This lever sets the depth of all the blades in a film slitter. The blades hang on a round bar, 39.95 mm in diameter, that turns in the frame. A nut on a hand-turned screw carries a 12 mm pin, parallel to the bar and 135 mm straight above its centre. The pin moves 24 mm horizontally from there, in a straight line, and your lever must turn the bar with it. Blade drag puts up to about 100 N on the pin. Between the pin's head and the nut there are 25 mm along the bar. The fitter must be able to set the lever's angle on the bar when the blades are first lined up. The bar has no keyway at this place. We need 40 a year.

The pin travels straight while the lever swings, so the distance between them grows from 135 mm to √(135² + 24²) = 137.1 mm. The pin therefore needs a slot. I make it 12.2 mm wide with its end centres 14 mm apart, which leaves 7 mm each way for a movement of 2.1 mm.

The lever is laser cut from 20 mm S235 plate, which fits the 25 mm space, and is blackened. The 40 mm bore is cut undersize and reamed, since it has to sit closely on the bar. The slot is cut undersize too, and milled to 12.2 mm: a laser cut through 20 mm plate can taper and stray by more than the pin's 0.2 mm of play.

Round the bar the boss has a 40 mm radius, so its wall is 20 mm thick. That gives a long thread for one M10 set screw, entering from the side. With no key, the fitter can turn the lever to any angle and then lock it. The screw has to hold 100 N x 0.135 m = 13.5 Nm. The upper eye has a 24 mm radius and lies 5 mm above the slot's centre, to leave metal over its end.

The model, in OpenSCAD:

```openscad
// Knife lever.

$fn = 96;

PIVOT_D = 40;
BOSS_R = 40;
ARM_T = 20;
KNIFE_BAR = [620, 1400];
ROD_Z = 1535;
PIN_SLOT = [14, 12.2];
EYE_R = 24;

pin = [0, ROD_Z - KNIFE_BAR[1]];
eye_y = pin[1] + 5;

eps = 0.01;

// Two eyes joined by their tangents.
module link(ra, rb, length) {
    hull() {
        circle(r = ra);
        translate([0, length]) circle(r = rb);
    }
}

module lever() {
    linear_extrude(ARM_T) link(BOSS_R, EYE_R, eye_y);
}

module pivot() {
    translate([0, 0, -eps]) cylinder(d = PIVOT_D, h = ARM_T + 2 * eps);
}

module slot() {
    translate([pin[0], pin[1], -eps])
        linear_extrude(ARM_T + 2 * eps)
            hull()
                for (side = [-1, 1])
                    translate([0, side * PIN_SLOT[0] / 2])
                        circle(d = PIN_SLOT[1]);
}

module drill() {
    translate([15, 0, ARM_T / 2])
        rotate([0, 90, 0])
            cylinder(d = 10, h = BOSS_R - 15 + eps);
}

difference() {
    lever();
    pivot();
    slot();
    drill();
}
```
